- Three fans in an inverter's wet air duct share one jacketed cable, which runs to a plug on the sealed housing. Where the jacket ends, water could enter it and run along the cores to that plug. This part must stop it, and protect the nine splices between cores and fan leads.
- Datum: top face of the cable gland's lock nut, on the gland's axis, which is vertical.
- The nut is 17 mm across flats. The gland's M12 stem stands 1.5 mm above it.
- The jacket, 6.4 mm across, comes up through the gland and ends at 8 mm. Above it the nine wires form a bundle about 5.6 mm thick.
- Room: 20 mm from the axis to the fans on each side, 16 mm to the tray's lip, 40 mm upward.
- 12 V; rain, dust, from -25 °C.
- It is replaced together with the fan tray. 20,000 a year.

Water can creep between nine separate wires, and a clamped rubber seal cannot close the gaps among them. Liquid resin can: it runs between the wires and into the jacket's mouth before it sets. I therefore cast the seal in place, in polyurethane.

A split cup is clamped on the gland's nut and filled from above, and the resin levels itself. The seal starts at 17 mm across, the nut's own width, and widens by 3° a side to about 19 mm at the top. That stays well clear of the fans and the tray's lip.

It is 18 mm high. The lowest 1.5 mm surrounds the gland's stem. The jacket ends 8 mm up in the resin, and the 10 mm above its end covers the splices. Round the jacket's end the resin is (17.8 - 6.4) / 2 = 5.7 mm thick.

The seal cannot be opened again. That is acceptable, because tray, fans and cable are changed as one unit.

CAD program (build123d, mm):

```python
"""Fan lead seal. Resin, cast over the gland's stem, the end of the cable's jacket and the splices to the fans' leads. It runs between the wires and blocks the jacket's mouth."""

from build123d import *

LIGHT_SHEET = 1.5  # fan tray, terminal plate and transformer clamps
LOCK_NUT = {32: (41, 7), 25: (32, 6), 22: (27, 4), 20: (26, 6), 16: (19, 3), 12: (17, 5)}  # across flats, high
SMALL_THREAD = 12  # PV plugs, vent and fan cable gland
SHROUD_Z = 168
FAN_GLAND_STEM = 8
LEAD_SEAL_D, LEAD_SEAL_H, LEAD_SEAL_Z = 17, 18, SHROUD_Z + LOCK_NUT[SMALL_THREAD][1]  # on the gland's nut
FAN_CABLE_D, FAN_BUNDLE_D, JACKET_END = 6.4, 5.6, 8  # the jacket ends so far up in the resin
STAND = (Align.CENTER, Align.CENTER, Align.MIN)

with BuildPart() as seal:
    with BuildSketch():
        Circle(LEAD_SEAL_D / 2)
    extrude(amount=LEAD_SEAL_H, taper=-3)
    for d, height in ((SMALL_THREAD, SHROUD_Z - LIGHT_SHEET + FAN_GLAND_STEM - LEAD_SEAL_Z), (FAN_CABLE_D, JACKET_END), (FAN_BUNDLE_D, LEAD_SEAL_H)):
        Cylinder(d / 2, height, align=STAND, mode=Mode.SUBTRACT)

result = seal.part
```
